- Holds 10 litres of pesticide mix on a drone, and carries its 4 kg battery on top.
- Datum: centre of the drone at ground level; y toward the filler, z up.
- Hung on four level shelves at z = 330, centred on (±139, ±66), by M5 screws from below. Legs pass outside them.
- Battery plate: 186 x 225 on a floor at z = 354, centre y = 9.5. Straps pass under it at x = ±70 to ±80. M4 screws at (0, -124) and (±20.5, 132).
- Pump: six M4 screws on the near end, rows 25 apart, spaced 69, 82, 69.
- Separate threaded necks: filler, 103.8 spigot at (0, 208); outlet, 33.8 spigot at (0, 32), underneath.
- Room: z = 200 to 490, y = ±300.
- Landings put 420 N on it, battery included.
- Sun, rain; no leaks at any screw.
- 5,000 a year.

A closed vessel at 5,000 a year suits extrusion blow moulding, and HDPE resists the chemicals and welds well. The mean wall is 3 mm. The body is 150 high and about 314 wide, and tapers at both ends and below.

Screws must not pierce it. Thirteen blind inserts, four M5 and nine M4, stand in the mould, and the plastic closes behind them and into a groove under their heads.

Every neighbour gets its own dent: notches with level roofs for the four shelves, a bay for the plate with grooves for the straps, and a sunk pad for the pump. Gutter and apron drain the bay toward the near end. The strap grooves lie 4 below its floor and end 20 short of the apron, and alone would keep nearly 40 ml of rain or spilt mix. So a round runnel, 12 wide, leads from each into the apron with a fall of 1 in 18. Beside the runnels the floor still bears the plate's near edge.

The neck openings are routed to 104.1 and 34.1, 0.3 over their spigots. A 14 mm neck in the far wall takes the blow pin and is plugged afterwards.

The weak spot is the wall beside a strap groove. I estimate 0.7 mm there with an even parison, so its thickness must be programmed and gauged.

CAD program (build123d, mm):

```python
"""Tank."""

import functools
import math
from build123d import *

LEG_Y = 66
TANK_WALL, TANK_EDGE, DENT_EDGE, DENT_LIP, TANK_PARTING = 3, 6, 2, 1.5, 316
TANK_TOP, TANK_BOTTOM = 374, 224
TANK_LEAN = 14.5  # of the near face
TANK_FRONT = (0, -163, TANK_PARTING)
TANK_FACETS = (((157, 0, 316), (157, 100, 316), (156, 0, 338)), ((156, 0, 338), (156, 100, 338), (142, 0, 374)), ((158, 0, 316), (158, 100, 316), (81, 0, 225)),
               ((120, -151, 364), (130, -164, 315), (158, -133, 316)), ((130, -164, 315), (46, -131, 238), (81, -91, 225)), ((0, -162, 266), (50, -162, 266), (0, -131, 238)),
               ((157, 96, 316), (50, 268, 316), (144, 110, 374)), ((0, 275, 316), (50, 275, 316), (0, 273, 374)),
               ((0, 276, 316), (50, 276, 316), (0, 60, 225)), ((158, 94, 316), (50, 268, 316), (81, 60, 225)))
FALL_Y, FALL = 135, 7  # behind the bay the top falls away
STEP_Y, STEP_Z = -98, 363
BAY_HALF, BAY_TO, BAY_END, BAY_Z = 99, 128, 145, 354
APRON, APRON_Z = ((55, -200), (55, -158), (76, -115), (38, -115), (27, -140)), 348  # drains the bay toward the gutter
STRAP_X = (70, 80)
RUNNEL_D, RUNNEL = 12, ((-117, 348.4), (-84, 350.2))  # drains each strap groove into the apron: y and z of its floor's ends
PAD_DEEP, PAD_TOP, PAD_HALF, PAD_FLARE, PAD_SLOPE = 10, 22, 39, 12.5, 16  # its floor leans with the face; its top is measured up that from the parting
GUTTER_HALF = 9
PAD_POINTS = ((34.5, 10), (41, -15), (34.5, -40))  # the M4 inserts for a pump or radar, across and up the pad
TANK_NUTS, NUT_HEAD, NUT_GROOVE = {4: (7, 10, 6.5), 5: (8, 12.5, 8.5)}, 2, 0.6  # blind inserts with hexagon heads, moulded in: across flats, length, thread
HANGER_X, HANGER_Z, NOTCH_HALF = 139, 330, 14
CHIN_HALF, CHIN_Z, CHIN_TO = 61, 238, -70
FILLER_Y = 208
FILLER_D = 106
FILLER_TOP = 400
OUTLET_Y = 32
OUTLET_D = 36
OUTLET_END = 206
BLOW_Y, BLOW_Z, BLOW_D = 279, 319, 14  # the blow pin's neck in the far wall, shut by a welded plug
NECK_PLAY = 0.15
NECK_DEEP = 1.1
PLATE_Y = 9.5
CATCH_Y = -124
KEEPER_Y = 132
KEEPER_SCREW = 20.5
ALONG_X = Plane.YZ
DOWN = (0, 0, -1)
FAR = 600


def tan(degrees):
    return math.tan(math.radians(degrees))


def rod(a, b, d, d_end=None):
    """A cylinder or cone from point a to point b."""
    way = Vector(b) - Vector(a)
    plane = Plane(a, z_dir=way)
    return Solid.make_cylinder(d / 2, way.length, plane) if d_end in (None, d) else Solid.make_cone(d / 2, d_end / 2, way.length, plane)


def block(x0, x1, y0, y1, z0, z1):
    return Solid.make_box(x1 - x0, y1 - y0, z1 - z0, Plane((x0, y0, z0)))


def outline(points, radius=0.0):
    """A flat face through the points, with round corners."""
    turning = sum(a[0] * b[1] - b[0] * a[1] for a, b in zip(points, (*points[1:], points[0])))
    face = Face(Wire.make_polygon(points if turning > 0 else points[::-1]))
    return face.fillet_2d(radius, face.vertices()) if radius else face


def oblong(x0, x1, y0, y1, radius=0.0):
    return outline(((x0, y0), (x1, y0), (x1, y1), (x0, y1)), radius)


def hexagon(flats):
    return outline([tuple(Vector(flats / math.sqrt(3), 0).rotate(Axis.Z, 60 * k))[:2] for k in range(6)])


def prism(face, start, end, draft=0.0, plane=Plane.XY):
    """The face, laid on the plane's level start and drawn to its level end; with draft it narrows on the way."""
    solid = Solid.extrude(face.moved(Pos(0, 0, start)), Vector(0, 0, end - start))
    if draft:
        sides = [f for f in solid.faces() if abs(f.normal_at().Z) < 0.5]
        solid = solid.draft(sides, Plane((0, 0, start), z_dir=(0, 0, end - start)), draft)
    return solid.moved(plane.location)


def mirrored(half):
    """An outline from its right half."""
    return [*half, *((-x, y) for x, y in reversed(half) if x)]


def corners(x, y):
    return [(x, y), (-x, y), (-x, -y), (x, -y)]


def facing(at, way):
    """The place of a screw, nut or insert whose z points that way."""
    return Plane(at, z_dir=way).location


NEAR_FACE = Plane(TANK_FRONT, x_dir=(1, 0, 0), z_dir=(0, -1, tan(TANK_LEAN)))
FAR_TOP = Plane((0, FILLER_Y, TANK_TOP - (FILLER_Y - FALL_Y) * tan(FALL)), x_dir=(1, 0, 0), z_dir=(0, tan(FALL), 1))
PAD_PLANE = NEAR_FACE.offset(-PAD_DEEP)
HANGER_NUTS = [facing((x, y, HANGER_Z), DOWN) for x in (HANGER_X, -HANGER_X) for y in (LEG_Y, -LEG_Y)]
KEEPER_SPOTS = [(KEEPER_SCREW, KEEPER_Y), (-KEEPER_SCREW, KEEPER_Y)]
PLATE_NUTS = [Pos(x, y, BAY_Z) for x, y in ((0, CATCH_Y), *KEEPER_SPOTS)]
PAD_NUTS = [PAD_PLANE.location * Pos(side * x, y) * Rot(0, 0, 90) for x, y in PAD_POINTS for side in (1, -1)]
TANK_INSERTS = [*((place, 5) for place in HANGER_NUTS), *((place, 4) for place in PLATE_NUTS + PAD_NUTS)]
FILLER = Pos(0, FILLER_Y, FILLER_TOP) * Rot(0, 0, 90)  # z out of each neck, from its end
OUTLET = Pos(0, OUTLET_Y, OUTLET_END) * Rot(180, 0, 0)
BLOW = facing((0, BLOW_Y, BLOW_Z), (0, 1, 0))
FILLER_FOOT, OUTLET_FOOT = Plane(FILLER.inverse() * FAR_TOP.location), Plane.XY.offset(OUTLET_END - TANK_BOTTOM)  # the tank's face, seen from each neck
OPENINGS = [(neck, d - 2 * (NECK_DEEP - NECK_PLAY), foot) for neck, d, foot in ((FILLER, FILLER_D, FILLER_FOOT), (OUTLET, OUTLET_D, OUTLET_FOOT))]


def swollen(solid, by):
    """The solid grown all round, with round edges."""
    return solid.offset_3d(None, by, kind=Kind.ARC)


def tank_core():
    """The faceted body, less its edge radius."""
    middle = Vector(0, 0, TANK_PARTING)
    solid = block(-FAR, FAR, -FAR, FAR, TANK_BOTTOM + TANK_EDGE, TANK_TOP - TANK_EDGE)
    planes = [(face.origin, face.z_dir) for face in (NEAR_FACE, FAR_TOP)]
    for facet in TANK_FACETS:
        for side in (1, -1) if facet[0][0] else (1,):
            a, b, c = (Vector(side * x, y, z) for x, y, z in facet)
            out = (b - a).cross(c - a).normalized()
            planes.append((a, out if out.dot(a - middle) > 0 else -out))
    for point, out in planes:
        solid = solid.split(Plane(point - out * TANK_EDGE, z_dir=out), Keep.BOTTOM)
    return solid


def pad_recess():
    """The pad, open at its foot, and the gutter that runs into it from the apron, on one floor."""
    foot, top, gutter = -100, PAD_TOP - DENT_EDGE, GUTTER_HALF - DENT_EDGE
    half = ((PAD_HALF + (PAD_TOP - foot) * tan(PAD_FLARE) - DENT_EDGE, foot), (PAD_HALF - DENT_EDGE, top), (gutter, top), (gutter, top + 40))
    return prism(outline(mirrored(half)), DENT_EDGE, 30, -PAD_SLOPE, PAD_PLANE)


def notches(reach, floor, end, slope):
    """Four notches in the flanks, beside the legs."""
    half = NOTCH_HALF - DENT_EDGE
    return [prism(oblong(*sorted((side * (HANGER_X - reach + DENT_EDGE), side * 200)), y - half, y + half), floor, end, slope) for side, y in corners(1, LEG_Y)]


def hanger_notches():
    return notches(12, HANGER_Z - DENT_EDGE, TANK_BOTTOM, -2)


def tank_dents():
    """All that is pressed into the body, less the radius of its inside corners."""
    edge, over, slope = DENT_EDGE, TANK_TOP + 20, -5
    yield prism(outline(mirrored(APRON)), APRON_Z + edge, over + 2, slope)
    step = outline(((STEP_Y - edge - 4, STEP_Z + edge), (STEP_Y - edge + 6, over), (-200, over), (-200, STEP_Z + edge - 4)))
    yield prism(step, -200, 200, plane=ALONG_X)
    bay = ((BAY_HALF - edge, -200), (BAY_HALF - edge, BAY_TO - edge), (39 - edge, BAY_TO - edge), (32 - edge, BAY_END - edge))
    yield prism(outline(mirrored(bay)), BAY_Z + edge, over, slope)
    yield pad_recess()
    yield prism(oblong(edge - CHIN_HALF, CHIN_HALF - edge, -200, CHIN_TO), CHIN_Z - edge, TANK_BOTTOM - 20, slope)
    for side in (1, -1):
        groove = sorted(side * x for x in (STRAP_X[0] - 7 + edge, STRAP_X[1] + 7 - edge))
        yield prism(oblong(*groove, PLATE_Y - 100, PLATE_Y + 100), BAY_Z - 4 + edge, over + 3, slope)  # lets the battery straps pass under the plate
    yield from notches(6, STEP_Z + edge - 1, over, slope)
    yield from hanger_notches()


def runnels(wall):
    """Round channels that fall from the strap grooves to the apron; the mould's cutter rounds their rims."""
    (y0, z0), (y1, z1) = RUNNEL
    r = RUNNEL_D / 2
    return [rod((x, y0, z0 + r), (x, y1, z1 + r), RUNNEL_D + 2 * wall) for x in (STRAP_X[0], -STRAP_X[0])]


def capsule(r, deep):
    """A pin down from z = 0, with a round end."""
    with BuildPart() as part:
        with BuildSketch(Plane.XZ):
            with BuildLine():
                Polyline((0, -deep), (0, 0), (r, 0), (r, r - deep))
                RadiusArc((r, r - deep), (0, -deep), r)
            make_face()
        revolve(axis=Axis.Z)
    return part.part


@functools.cache
def tank_nut_blank(d):
    """The outside of a blind insert: a hexagon head, a groove that the tank's wall fills, and a domed end; z = 0 on its face."""
    flats, length, thread = TANK_NUTS[d]
    with BuildPart() as blank:
        add(capsule(flats / 2 - 0.1, length))
        add(prism(hexagon(flats), 0, -NUT_HEAD))
        add(flat_ring(2 * flats, flats - 2 * NUT_GROOVE, 1.5).moved(Pos(0, 0, -NUT_HEAD - 1.5)), mode=Mode.SUBTRACT)
    return blank.part


@functools.cache
def tank_body(wall=0):
    """The tank as it is blown, or with a wall the room in it."""
    with BuildPart() as body:
        add(swollen(tank_core(), TANK_EDGE - wall))
        for dent in tank_dents():
            add(swollen(dent, DENT_EDGE + wall), mode=Mode.SUBTRACT)
            fillet(body.edges(Select.NEW), DENT_LIP)
        add(rod((0, 0, 0), (0, 0, -2 * BLOW_D), BLOW_D - 2 * wall).moved(BLOW))
        fillet(body.edges(Select.NEW), 0.5 + wall)
        for place, d in TANK_INSERTS:
            flats, length, thread = TANK_NUTS[d]
            add((capsule(flats / 2 - 0.2 + wall, length + wall) if wall else tank_nut_blank(d)).moved(place), mode=Mode.SUBTRACT)
        add(runnels(wall), mode=Mode.SUBTRACT)
    return body.part


def flat_ring(outer, inner, thickness):
    with BuildPart() as ring:
        with BuildSketch():
            Circle(outer / 2)
            Circle(inner / 2, mode=Mode.SUBTRACT)
        extrude(amount=thickness)
    return ring.part


with BuildPart() as tank:
    add(tank_body())
    add(tank_body(TANK_WALL), mode=Mode.SUBTRACT)
    add([rod((0, 0, 0), foot.origin - (0, 0, 12), d).moved(neck) for neck, d, foot in OPENINGS], mode=Mode.SUBTRACT)

result = tank.part
```
